- Purpose: curl the outer bone of a robot finger as the inner bone turns.
- Datum: the knuckle's axis with the finger straight; x toward the palm's side, z along the finger.
- Ends: one 2.5 mm pin fixed in the palm's frame at (−5, 4), one in the outer bone at (4.5, 36). The link turns on both.
- In its way: the knuckle's own 2.5 mm pin at (0, 0), and the 2.5 mm pin between the bones at (0, 32), which travels with the inner bone. So does that bone's back wall, whose face toward the link runs from (−6.2, 9.5) to (−3.4, 24.5). The knuckle turns 85°.
- Width of the slots it runs in: 3.2 mm.
- Load: a pull of up to 190 N with the finger closed.
- Crumbs and damp; no regular oiling.
- Any play shows at the fingertip.
- 400 a year.

The link crosses from behind the knuckle to in front of the middle joint, so a straight bar as wide as its eyes, 5.2 mm, would foul the pins that it passes. A straight bar of 3.4 mm would clear them, but the knuckle pin by only 0.13 mm and the middle pin by 0.23 mm. I cut a flat strip with a hollow on each side. The lower hollow clears the knuckle pin by 0.15 mm when the finger is closed; the upper one clears the middle pin by 0.5 mm when it is straight. The link's back clears the inner bone's wall by 0.2 mm.

Flat work with a free outline is a laser job. I use 3 mm 304 stainless steel: it fills the 3.2 mm slot, needs no coating and stands damp.

Between the eyes the narrowest place is 3.4 mm wide. The pull gives 190 / (3.4 × 3) = 19 MPa there. Its middle lies 0.7 mm off the line between the pins, which adds about 24 MPa of bending. The sum is far below the steel's yield of some 200 MPa.

Laser holes are too rough for pivots, so both eyes are drilled and reamed to 2.53 mm. The eyes are 5.2 mm across, with 1.3 mm of metal round each pin. Across the hole the pull gives 190 / ((5.2 − 2.53) × 3) = 24 MPa, also far below yield.

The part in CadQuery (millimetres):

```python
"""Finger link, drawn flat: y here is the brief's z, and the thickness runs up from z = 0."""

import math
import cadquery as cq

PIN_FREE = 2.53
LUG_T = 3
LINK_ROOT = (-5, 4)
LINK_TIP = (4.5, 36)


def polar(r, angle, z=0.0):
    return cq.Vector(r * math.cos(math.radians(angle)), r * math.sin(math.radians(angle)), z)


def outline(circles, plane="XY"):
    """The closed band that runs anticlockwise round the circles (x, y, r); a negative radius is a hollow corner."""
    lines = []
    for (x0, y0, r0), (x1, y1, r1) in zip(circles, [*circles[1:], circles[0]]):
        normal = math.degrees(math.atan2(y1 - y0, x1 - x0) - math.acos((r0 - r1) / math.hypot(x1 - x0, y1 - y0)))
        lines.append((cq.Vector(x0, y0) + polar(r0, normal), cq.Vector(x1, y1) + polar(r1, normal)))
    start = lines[0][0]
    band = cq.Workplane(plane).moveTo(start.x, start.y)
    for (_, end), (onward, _) in zip(lines, [*lines[1:], lines[0]]):
        band = band.lineTo(end.x, end.y).tangentArcPoint((onward.x, onward.y), relative=False)
    return band.close()


LINK_EYE_R = 2.6
FINGER_LINK = [(*LINK_ROOT, LINK_EYE_R), (8.2, 8.4, -10), (3.6, 30, 1.7), (*LINK_TIP, LINK_EYE_R), (-8.3, 31.4, -10), (-0.4, 20, 1.7), (-4, 10, 1.7)]

result = (
    outline(FINGER_LINK)
    .extrude(LUG_T)
    .faces(">Z")
    .workplane(origin=(0, 0, LUG_T))
    .pushPoints([LINK_ROOT, LINK_TIP])
    .hole(PIN_FREE)
)
```
